A robot's deck has an opening over each axle, through which a fitter reaches the steering and suspension nuts. Spray that gets on to the deck must not run down there.

- Deck: 3 mm aluminium sheet.
- Opening: 82 × 190, corners of 12 radius.
- Water up to 8 mm deep may wash against the part when the robot brakes or tilts.
- Hands and tools pass through, so at least 75 × 180 must stay free, without sharp edges.
- It must find its own place in the opening and stay there for good.

40 pieces a year.

This is a low dam with a locating rim. At 40 a year it is sintered from PA12, which needs no tool and doesn't corrode.

The rim drops 3 mm into the deck, as deep as the sheet is thick, and is 0.4 smaller than the opening all round, to centre the collar. Half of that would be too little to be sure of going in without forcing: sintering holds about ±0.3%, which is 0.6 on the 190 length, against 0.4 of play. At 0.4 all round the play is 0.8, and the rim's wall is 1.6 thick. Its lower outer edge has a 0.4 chamfer to find the hole. Above the deck the wall reaches 3 mm past the opening's edge all round, and that ledge takes the glue which fixes and seals it.

The dam stands 12 high, 4 more than the water. The free passage is 78 × 186. The upper edges are rounded by 2 for the fitter's wrists. The rim's lower inner edge is rounded by 0.8, because a hand drawn back up would rub on a square one.

The part in OpenSCAD (millimetres):

```openscad
// Nose collar.

$fn = 96;

LEAD_IN = 0.4;
PLATE = 3;
NOSE_OPENING = [82, 190, 12];
NOSE_COLLAR_H = 12;

length = NOSE_OPENING[0];
width = NOSE_OPENING[1];
corner = NOSE_OPENING[2];

plug_grow = -0.4;
collar_grow = 3;
wall_inset = 2;
top_fillet = 2;
hand_fillet = 0.8;  // for a hand drawn back up
eps = 0.01;

// Wall section: x is the distance from the corner's centre, y is the height.
module section() {
    inner = corner - wall_inset;
    plug = corner + plug_grow;
    collar = corner + collar_grow;

    // collar, rounded along both top edges
    hull() {
        translate([inner, 0])
            square([collar - inner, eps]);
        for (x = [inner + top_fillet, collar - top_fillet])
            translate([x, NOSE_COLLAR_H - top_fillet])
                circle(top_fillet);
    }

    // plug through the plate, with its lead-in outside
    hull() {
        translate([inner + hand_fillet, -PLATE + hand_fillet])
            circle(hand_fillet);
        polygon([
            [inner, eps],
            [plug, eps],
            [plug, -PLATE + LEAD_IN],
            [plug - LEAD_IN, -PLATE]
        ]);
    }
}

// One straight side and the corner at its end.
module side(x, y) {
    translate([x, y, 0]) {
        rotate([90, 0, 0])
            linear_extrude(height = 2 * y)
                section();
        rotate_extrude(angle = 90)
            section();
    }
}

corner_x = length / 2 - corner;
corner_y = width / 2 - corner;

union() {
    for (a = [0, 180]) {
        rotate([0, 0, a])
            side(corner_x, corner_y);
        rotate([0, 0, a + 90])
            side(corner_y, corner_x);
    }
}
```
